Four posts stand in the long walls of a generator housing, two in each wall, where the air ducts meet the machinery room. That makes 160 a year.

Each stands on the upper flange of a base channel, which reaches 90 mm inward from the housing's side face. It carries a top rail of 100 × 100 mm, whose underside is 2,597 mm above that flange. Along the wall it fills a gap of 160 mm between 2 mm wall sheets, which are set 8 mm in from the side face and joined to it. An upright 5 mm closing strip of the air damper meets its inner face. Toward the room from the post's middle, the strip's centre lies at 42.5 mm at one end of the housing and 6.5 mm at the other.

The lifting lugs sit on the channels, below or just beside the posts. At worst a lug's whole 126 kN goes up through one post as compression.

A post that ties channel, rail and wall sheets together, and takes a lug's force upward, can be a plain length of hollow section. I use 160 × 80 × 5 mm in S235, sawn square to 2,597 mm and welded in. It needs no holes.

- **160 mm along the wall** fills the gap between the sheets. The inner face is flat for 70 mm either side of its middle, so the damper's strip lands on it at both ends of the housing and one post serves all four places.
- **80 mm deep** keeps it on the 90 mm flange, with 10 mm left inside for the weld.
- **5 mm wall:** the section has about 2,240 mm², so 126 kN gives 56 MPa. With both ends taken as hinged, Euler's formula gives π² × 210,000 × 2.44×10⁶ / 2,597² = 750 kN, but the steel already yields at 2,240 × 235 = 526 kN, so the post buckles below both. Curve c of EN 1993-1-1, for cold-formed hollow sections, leaves 0.64 × 526 = 337 kN, about 2.7 times the load.

It is painted with the housing.

CAD program (OpenSCAD, mm):

```openscad
// Mid post.

$fn = 96;

HEIGHT = 3000;
BEAM_H = 300;
FLOOR = BEAM_H;
ROOF_T = 3;
EAVE = HEIGHT - ROOF_T;
RAIL = [100, 100, 5];
CEILING = EAVE - RAIL[1];
WALL_H = CEILING - FLOOR;
MID_POST = [160, 80, 5];

module rounded_rectangle(w, h, r) {
    offset(r = r)
        square([w - 2 * r, h - 2 * r], center = true);
}

module hollow_section(w, h, wall) {
    difference() {
        rounded_rectangle(w, h, 2 * wall);
        rounded_rectangle(w - 2 * wall, h - 2 * wall, wall);
    }
}

// A sawn length of a section.
module member(length) {
    linear_extrude(height = length)
        children();
}

module mid_post() {
    member(WALL_H)
        hollow_section(MID_POST[0], MID_POST[1], MID_POST[2]);
}

mid_post();
```
